Air must not slip past the filter of an air cleaner. The seal sits between the filter's upper rim and the flat metal deck above it.

- The filter is 150 × 228 mm, with a rim 8 mm wide all round. It has 0.5 mm of play a side.
- In place, the rim lies 5.6 mm below the deck.
- The filter is pushed in and drawn out sideways, along its length, every month; its leading edge is chamfered 4 mm. A user should need no more than 40 N.
- The fan can pull up to 560 Pa across the filter.
- The seal must stay on the deck when the filter is out.
- One in each machine, 200 machines a year.

Sealing pressure and sliding force pull against each other here, so the material has to be soft. Open-cell foam is soft, but squeezed by only 30% it still lets air through its pores. I take semi-closed-cell EPDM foam, as sold for air seals, in a grade that presses with about 4 kPa when squeezed by 30%. That is seven times the fan's pull.

At 8 mm thick it is squeezed to the 5.6 mm gap. Only the filter's rim touches it: 4 kPa on at most 5,792 mm² gives 23 N. Even with a friction of 1 on the foam and 0.4 under the filter, drawing it out takes 32 N.

The frame is 150 × 228 mm outside, like the filter, and 15 mm wide. Wherever the filter sits in its play, that covers at least 7.5 mm of the rim's width on three sides, and at the leading edge the 4 mm that the chamfer leaves flat. It also makes the section nearly twice as wide as it is high, so it doesn't roll over when the filter slides in, and gives the adhesive more area on the deck. A flat ring like this is die-cut from sheet in one stroke. Its corners have a radius of 2 mm.

The part in OpenSCAD (millimetres):

```openscad
// Filter gasket.

$fn = 96;

FILTER_W = 150;
FILTER_L = 228;
GASKET_W = 15;
GASKET_T = 8;
GASKET_CORNER = 2;

eps = 0.01;

module rounded_rectangle(w, l, r) {
    offset(r = r)
        square([w - 2 * r, l - 2 * r], center = true);
}

difference() {
    linear_extrude(height = GASKET_T)
        rounded_rectangle(FILTER_W, FILTER_L, GASKET_CORNER);
    translate([0, 0, -eps])
        linear_extrude(height = GASKET_T + 2 * eps)
            rounded_rectangle(FILTER_W - 2 * GASKET_W, FILTER_L - 2 * GASKET_W, GASKET_CORNER);
}
```
